Inside a monitor arm, two flat links push a spring guide along the spring's axis. This pin joins them. Its centre is the datum, with the pin lying across the spring's axis.

The links are 3 mm thick, with inner faces 10.1 mm apart and eyes reamed to 5.98 mm; the pin holds them together and turns with them. Between them sits the guide, 9.8 mm wide, of oil-filled sintered steel with a 12 mm cross bore in which the pin rocks.

A 6 mm adjusting screw runs along the spring's axis, straight through the centre of the joint. The links stand at 13 to 30 degrees to that screw as the arm moves, and nothing may touch it. The links push with up to 1350 N in all. The joint is greased, and each of the 100,000 arms a year has one.

The screw has to pass through the pin, so the middle is a thick trunnion with a cross hole and only the ends are thin. The trunnion is 11.95 mm across and 10.1 mm long, which also spaces the links. The hole is 7.8 mm. Fitted at the links' middle angle, the pin rocks about 8.5 degrees each way, and the 6 mm screw then takes up about 7.5 mm of the hole.

The end stubs are 6.02 mm across and 3 mm long, as thick as the links, with 0.04 mm of press in the eyes. Each carries half the load: 675 N / 28.5 mm² = 24 MPa in shear. Free-cutting steel is ample, and it suits turning from bar and drilling in a jig.

The finish is blackening. It is about 1 µm thick, so it leaves the press fit as turned, and the joint runs in grease anyway.

The part in FreeCAD (millimetres):

```python
"""Guide pin. Pressed into both links, it rocks in the guide; z = 0 is one end."""

import FreeCAD as App
import Part
from FreeCAD import Vector

SLIP = 0.05
pin_d = 6
rod_t = 3
rod_gap = 10.1
trunnion_d, trunnion_hole = 12, 7.8  # the hole lets it rock 10 degrees each way round the screw

r, stub, length = (trunnion_d - SLIP) / 2, pin_d / 2 + 0.01, rod_gap + 2 * rod_t

# (r, z) points revolved about z
profile = [
    (0, 0),
    (stub - 0.3, 0),
    (stub, 0.3),
    (stub, rod_t),
    (r, rod_t),
    (r, length - rod_t),
    (stub, length - rod_t),
    (stub, length - 0.3),
    (stub - 0.3, length),
    (0, length),
]
outline = Part.makePolygon([Vector(x, 0, z) for x, z in profile + profile[:1]])
pin = Part.Face(outline).revolve(Vector(0, 0, 0), Vector(0, 0, 1), 360)

screw_hole = Part.makeCylinder(
    trunnion_hole / 2, 2 * trunnion_d, Vector(-trunnion_d, 0, length / 2), Vector(1, 0, 0)
)

result = pin.cut(screw_hole)
Part.show(result)
```
